- Protects a motor's encoder. z runs rearward from its seat on the rear cap.
- Rear cap: 42 mm square at the seat, with a spigot 38.3 square and 1 high, cut away within 3.6 mm of the two tie screws.
- Two M3 × 60 tie screws at (−15.5, 15.5) and (15.5, −15.5), about 1 kN each. Their tips must end 44 mm in front of the seat.
- Encoder board: 37 across, cut back to 4.2 mm from those screws' centres, z 4 to 5.6, with a tab 10.2 wide reaching 20.5 above the axis. Its socket, up to z 8.8, is plugged from above.
- Code disc 27.5 across at z 7.6; its hub, 17 across, ends at 17.35. Both turn.
- Shaft 9.99 mm, which must stand free beyond z 20.
- Cable housing on top: two M2.5 screws at z 12, 8.5 to each side, 100 N pull.
- Light dust. 6,000 a year.

The screws' length puts their heads at z 16, inside the 20 mm that the cover may take. So two corners get pockets 4 mm deep and 6.2 wide, open to the side, which sink the 3 mm heads. Below them, solid bosses run down to the rear cap. They carry most of the 1 kN, so the 1.7 mm walls needn't.

Die casting in aluminium suits this thin box. It has 1° of draft outside and 2° inside, and the screw holes are cored, then drilled to 3.4 mm at their narrow end.

The board's tab and socket stand up into the top wall, so a notch runs in from the mouth, 9.2 mm long. It narrows from 12.2 to 11.2 mm, to let the die's halves slide shut.

The shaft's hole is 11 mm and would let dust straight in. A collar inside, 17.8 mm in bore and 2.8 high, reaches over the hub's end and makes a labyrinth. Two more bosses back the cable housing's screws.

The model, in CadQuery:

```python
"""Encoder cover."""

import math
import cadquery as cq

FRAME = 42.3  # at the rear cap's front; the cap's draft brings it to 42 at the cover's seat
CORNER = 4
CORNER_BLEND = 1
BODY = 69
HOLE_SQUARE = 31  # NEMA 17 mounting holes, M3, which the tie screws share
TIE_HOLE = 3.4
DRAFT = 1
CORE_DRAFT = 2
SHUT_OFF = 3  # on the edges of notches and slits, where the halves of a die or mould slide shut on each other
CAST_FILLET = 0.8
SHEET = 0.5
STATOR_SHEETS = 63
STACK = STATOR_SHEETS * SHEET
FRONT_CAP = 8.5
REAR_CAP = 9
SCREW_BOSS_BOTTOM = 17  # from the axis
SCREW_BOSS_WALL = 2.5  # from the screw's centre
STACK_AT = FRONT_CAP
REAR_CAP_AT = STACK_AT + STACK
COVER_AT = REAR_CAP_AT + REAR_CAP
HUB_D = 17
COVER = BODY - COVER_AT
COVER_WALL = 1.7
COVER_END = 2
COVER_EDGE = 0.5
COVER_BORE = 11
COVER_NOTCH = 9.2
COVER_NOTCH_WIDTH = 11.2
DUST_COLLAR = 2.8  # inside, round the hub's end: a labyrinth between the shaft's hole and the disc
DUST_COLLAR_BORE = HUB_D + 0.8
HEAD_POCKET = 6.2
HEAD_POCKET_DEPTH = 4
HEAD_POCKET_SLANT = 20
TIE_CORE_D = 4.3  # at the mouth; the narrow end is drilled out
TIE_CORE_DRAFT = 2.5
TIE_BOSS = 3.3  # from the screw's centre
BLOCK_SCREWS_ALONG = (4, 21)  # the cable housing's screws, from the rear cap's front, 9 mm before the cover's seat; the second pair enters the cover
BLOCK_SCREW_SIDE = 8.5
BLOCK_SCREW_D = 2.5
TIE_PLACES = [(sx * HOLE_SQUARE / 2, sy * HOLE_SQUARE / 2) for sx, sy in ((-1, 1), (1, -1), (1, 1), (-1, -1))]  # the first two hold the cover
BLOCK_SCREW_PLACES = [(x, side * BLOCK_SCREW_SIDE) for x in BLOCK_SCREWS_ALONG for side in (-1, 1)]


def lean(depth, angle):
    return depth * math.tan(math.radians(angle))


COVER_INSET = lean(REAR_CAP, DRAFT)


def frame_outline(inset=0.0, corner_radius=CORNER_BLEND):
    return (
        cq.Sketch()
        .rect(FRAME - 2 * inset, FRAME - 2 * inset)
        .vertices()
        .chamfer(CORNER - lean(2 * inset, 22.5) / math.sqrt(2))
        .reset()
        .vertices()
        .fillet(corner_radius)
        .reset()
    )


def rectangle(z, x0, x1, y0, y1):
    points = [(x0, y0), (x1, y0), (x1, y1), (x0, y1), (x0, y0)]
    return cq.Sketch().polygon(points).moved(cq.Location((0, 0, z)))


def tie_corner(z, place, reach):
    """The frame's corner at a tie screw, rounded at reach from the screw's centre."""
    x, y = (u + math.copysign(reach, u) for u in place)
    corner = cq.Sketch().rect(4 * reach, 4 * reach).vertices().fillet(reach).reset()
    return cq.Workplane("XY", origin=(x, y, z)).placeSketch(corner)


def block_screw_plane(along, side, origin):
    """Where a block screw enters the top of a casting whose own z starts at origin; its normal points out."""
    tilt = math.radians(DRAFT)
    return cq.Plane(
        origin=(side, FRAME / 2 - along * math.sin(tilt), REAR_CAP_AT - origin + along * math.cos(tilt)),
        xDir=(1, 0, 0),
        normal=(0, math.cos(tilt), math.sin(tilt)),
    )


def cover_room():
    """What the die's core forms in the cover."""
    depth, floor = COVER - COVER_END, COVER - HEAD_POCKET_DEPTH
    boss_at = REAR_CAP_AT + BLOCK_SCREWS_ALONG[1] - COVER_AT - SCREW_BOSS_WALL
    grow, lump = lean(COVER_NOTCH, SHUT_OFF), HEAD_POCKET / 2 + COVER_WALL
    flare, notch, collar = floor - 2 * COVER_END, COVER_NOTCH_WIDTH / 2, DUST_COLLAR_BORE / 2
    slope = lean(DUST_COLLAR, 2 * CORE_DRAFT)
    tie_boss = [(0, TIE_BOSS), (flare, TIE_BOSS + lean(flare, CORE_DRAFT)), (floor - 1, lump - lean(depth - floor + 1, CORE_DRAFT)), (depth, lump)]
    room = (
        cq.Workplane("XY")
        .placeSketch(frame_outline(COVER_INSET + COVER_WALL, 1.5))
        .extrude(depth, taper=CORE_DRAFT)
    )
    # walls round the two head pockets, and bosses that carry the screws' load down to the rear cap
    for place in TIE_PLACES[:2]:
        for (z, reach), (end, end_reach) in zip(tie_boss, tie_boss[1:]):
            angle = math.degrees(math.atan2(end_reach - reach, end - z))
            room = room.cut(tie_corner(z, place, reach).extrude(end - z, taper=-angle))
    # bosses for the block's rear screws
    boss = cq.Sketch().rect(2 * SCREW_BOSS_WALL + 2, 10).vertices().fillet(1.2).reset()
    downward = cq.Plane(origin=(0, 0, depth), xDir=(1, 0, 0), normal=(0, 0, -1))  # its y points to -y
    room = room.cut(
        cq.Workplane(downward)
        .pushPoints([(side * (BLOCK_SCREW_SIDE + 0.6), -(SCREW_BOSS_BOTTOM - 0.5 + 5)) for side in (-1, 1)])
        .placeSketch(boss)
        .extrude(depth - boss_at, taper=CORE_DRAFT)
    )
    room = room.faces(">Z").edges().fillet(CAST_FILLET)
    # collar round the hub's end
    room = room.cut(
        cq.Workplane("XZ")
        .polyline([(collar, depth), (collar + slope, depth - DUST_COLLAR), (collar + COVER_WALL - slope, depth - DUST_COLLAR), (collar + COVER_WALL, depth)])
        .close()
        .revolve(360, (0, 0, 0), (0, 1, 0))
    )
    room = room.edges(cq.selectors.BoxSelector((-1, -1, depth - 0.01), (1, 1, depth + 0.01))).fillet(0.5)
    room = room.union(
        cq.Workplane("XY")
        .placeSketch(
            rectangle(0, -notch - grow, notch + grow, SCREW_BOSS_BOTTOM, FRAME / 2 + 1 + grow),
            rectangle(COVER_NOTCH, -notch, notch, SCREW_BOSS_BOTTOM, FRAME / 2 + 1),
        )
        .loft(ruled=True)
    )
    bore = cq.Solid.makeCone(COVER_BORE / 2 + 0.15, COVER_BORE / 2, COVER_END, cq.Vector(0, 0, depth))
    room = room.union(cq.Workplane(obj=bore))
    for x, y in TIE_PLACES[:2]:
        core = cq.Solid.makeCone(TIE_CORE_D / 2, TIE_CORE_D / 2 - lean(floor, TIE_CORE_DRAFT), floor, cq.Vector(x, y, 0))
        room = room.union(cq.Workplane(obj=core))
    return room


def head_pocket(place, angle, length=20):
    """A slot that is round at place and runs out toward angle."""
    floor = COVER - HEAD_POCKET_DEPTH
    mouth = HEAD_POCKET + 2 * lean(HEAD_POCKET_DEPTH, CORE_DRAFT)
    return (
        cq.Workplane("XY", origin=(*place, floor))
        .transformed(rotate=(0, 0, angle))
        .center(length / 2, 0)
        .slot2D(length + HEAD_POCKET, HEAD_POCKET)
        .workplane(offset=HEAD_POCKET_DEPTH)
        .slot2D(length + mouth, mouth)
        .loft(ruled=True)
    )


def cover_casting():
    cover = (
        cq.Workplane("XY")
        .placeSketch(frame_outline(COVER_INSET))
        .extrude(COVER, taper=DRAFT)
        .faces(">Z")
        .edges()
        .chamfer(COVER_EDGE)
    )
    # pockets for the heads of the long tie screws, open to the side
    for place, angle in zip(TIE_PLACES, (180 - HEAD_POCKET_SLANT, -HEAD_POCKET_SLANT)):
        cover = cover.cut(head_pocket(place, angle))
    return cover.cut(cover_room())


cover = cover_casting().cut(
    cq.Workplane("XY").pushPoints(TIE_PLACES[:2]).circle(TIE_HOLE / 2).extrude(COVER)
)
for place in BLOCK_SCREW_PLACES[2:]:
    cover = cover.cut(
        cq.Workplane(block_screw_plane(*place, COVER_AT)).circle(BLOCK_SCREW_D / 2).extrude(-5)
    )

result = cover
```
